Keeps the heat of an extruder's barrel out of the throat where plastic pellets enter, and holds the two in line.

- Barrel side: steel flange 70 mm across, with a pilot 39.9 mm in diameter and 3 mm high. A 24 mm neck goes on through the middle and may touch nothing else.
- Throat side: flat aluminium face with a recess 46 mm across and 3 mm deep.
- Four M6 stainless screws on a 56 mm circle run from the barrel's flange into the throat and clamp this part.
- Both bores must line up for a 20 mm screw.
- The barrel side runs some 350 K hotter than the throat, which cuts out at 120 °C. The throat's cooler can take about 140 W, of which the screws bring about 30.
- Melt at 100 bar on the 20 mm bore pushes barrel and throat apart.
- Yearly need: 120 pieces.

The part may pass about 110 W at 350 K, yet must stay stiff between two clamped faces. Plastics fail at this heat, and stainless steel would conduct about ten times too much. Machinable glass ceramic conducts about 1.5 W/m K and can be turned and drilled without tooling.

The ring is 70 mm across, with a 40 mm bore and 12 mm between the narrow lands on its two faces. It passes at most 1.5 x 0.00246 x 350 / 0.012 = 108 W, as the air beside the lands conducts less than the ceramic.

- **Centring:** the bore takes the barrel's pilot with 0.1 mm of play, so that the hot steel doesn't burst the ring. A 45.96 mm spigot fits the throat's recess. Bore and spigot are turned in one set-up, so the two bores line up.
- **Seating:** the spigot is 2.5 mm high in a 3 mm recess, so the load goes through the lands.
- **Load:** the melt pulls with 10 MPa x 314 mm² = 3.1 kN, which the screws carry. Clamping with three times that force puts 9400 / 600 = 16 MPa on the lands of the cold ceramic, in compression, which suits a brittle material.
- **Heat stress:** the hot side grows more than the cold side, so the ring tries to dish by 0.11 mm. With flat faces the clamp would hold it flat, and its cold side would be pulled with 67 000 x 9.3e-6 x 350 / 2 = 109 MPa. Glass ceramic breaks at about 94 MPa, so such a ring could crack. Both faces are therefore turned back by 0.2 mm except for a land from 52 to 60 mm across. The ring can then dish, and the clamp bends it with only 9400 x 4 / 2π = 6000 N mm, which is 32 MPa beside the screw holes.

The model, in FreeCAD:

```python
"""Heat break."""

import math
import FreeCAD as App
import Part
from FreeCAD import Vector

Z = Vector(0, 0, 1)
CLEARANCE = {3: 3.4, 4: 4.5, 5: 5.5, 6: 6.6, 8: 9}
SLIP = 0.04
BARREL_FLANGE_D = 70
BARREL_PCD = 56
BREAK_BORE = 40
BREAK_T = 12
BREAK_SPIGOT = 46
NECK_GAP = 0.5
PILOT_L = 3
LAND_IN = 52
LAND_OUT = 60
LAND_H = 0.2  # the faces stand back from the lands, so that the hot ring can dish


def bolt_circle(d, z, count=4, start=45):
    return [Vector(d / 2 * math.cos(a), d / 2 * math.sin(a), z) for a in (math.radians(start + 360 * k / count) for k in range(count))]


def disc(d, z0, z1):
    return Part.makeCylinder(d / 2, z1 - z0, Vector(0, 0, z0), Z)


def drill(points, way, d, depth):
    """Holes that start at the points."""
    return [Part.makeCylinder(d / 2, depth, p, way) for p in points]


body = disc(BARREL_FLANGE_D, LAND_H, BREAK_T - LAND_H)
body = body.fuse(disc(LAND_OUT, 0, BREAK_T).cut(disc(LAND_IN, 0, BREAK_T)))  # the lands of both faces
body = body.fuse(disc(BREAK_SPIGOT - SLIP, BREAK_T - LAND_H, BREAK_T + PILOT_L - NECK_GAP))
body = body.cut(disc(BREAK_BORE, 0, BREAK_T + PILOT_L))
body = body.cut(drill(bolt_circle(BARREL_PCD, 0), Z, CLEARANCE[6], BREAK_T))

result = body.removeSplitter()
Part.show(result)
```
